A robot's cables and two air hoses, bundled to 28 mm, rise through its greased waist reducer and need a dry passage. Take the lower face of the reducer's carrier as zero, up positive. The carrier has a 68.04 mm bore from 0 to 33 mm and four M6 threads on a 92 mm circle in that face. A hollow shaft with a 72 mm bore spins round the passage at up to 1,500 rpm between 35 and 178 mm. The turret above, which turns with the carrier, has another 68.04 mm bore from 180 to 200 mm, where the floor of an open motor room begins. Water and loose screws on that floor must stay out. Yearly need: 300.

Grease must stay outside and cables inside, so one tube spans both bores. It is turned from C45 hollow bar and blackened.

An outside diameter of 68 mm fits the two bores and leaves 2 mm to the spinning shaft. The 60 mm bore gives the 28 mm bundle room to twist and leaves a 4 mm wall.

An O-ring groove lies in each bore, starting at 24 and 188 mm. At 65 mm across its floor, it squeezes a 2 mm cord to 1.52 mm and leaves 2.5 mm of wall.

A flange 110 mm across and 6 mm thick takes the four screws from below. The top ends at 215 mm, 15 mm above the motor room's floor, so nothing runs or rolls in. Edges are chamfered 1 mm, which also spares the cables.

The model, in CadQuery:

```python
"""Cable tube."""

import cadquery as cq

CLEAR = {3: 3.4, 4: 4.5, 5: 5.5, 6: 6.6, 8: 9, 10: 11, 12: 13.5, 16: 17.5, 20: 22}
O_RING_GROOVE = (2.8, 1.5)
FLANGE_DIAMETER, FLANGE_THICKNESS = 110, 6
OUTSIDE, INSIDE = 68, 60
CABLE_TUBE_TOP = 215  # it ends 15 above the floor of the open motor room, so that nothing runs or rolls in
EDGE = 1
CABLE_TUBE_GROOVES = [(65, z, z + O_RING_GROOVE[0]) for z in (188, 24)]  # O-rings in the turret and in the carrier: diameter, from, to


def ring_groove(diameter, start, end):
    return (
        cq.Workplane("XY", origin=(0, 0, start))
        .circle(diameter)
        .circle(diameter / 2)
        .extrude(end - start)
    )


# flange and tube, with every outer corner chamfered
tube = (
    cq.Workplane("XY")
    .circle(FLANGE_DIAMETER / 2)
    .extrude(-FLANGE_THICKNESS)
    .union(cq.Workplane("XY").circle(OUTSIDE / 2).extrude(CABLE_TUBE_TOP))
    .cut(
        cq.Workplane("XY", origin=(0, 0, -FLANGE_THICKNESS))
        .circle(INSIDE / 2)
        .extrude(FLANGE_THICKNESS + CABLE_TUBE_TOP)
    )
    .edges("%CIRCLE")
    .filter(lambda e: abs(e.Center().z) > 0.1 or e.radius() > OUTSIDE / 2 + 1)
    .chamfer(EDGE)
)

for size in CABLE_TUBE_GROOVES:
    tube = tube.cut(ring_groove(*size))

# screw holes in the flange
tube = tube.cut(
    cq.Workplane("XY", origin=(0, 0, -FLANGE_THICKNESS - 1))
    .polarArray(92 / 2, 45, 360, 4)
    .circle(CLEAR[6] / 2)
    .extrude(FLANGE_THICKNESS + 2)
)

result = tube
```
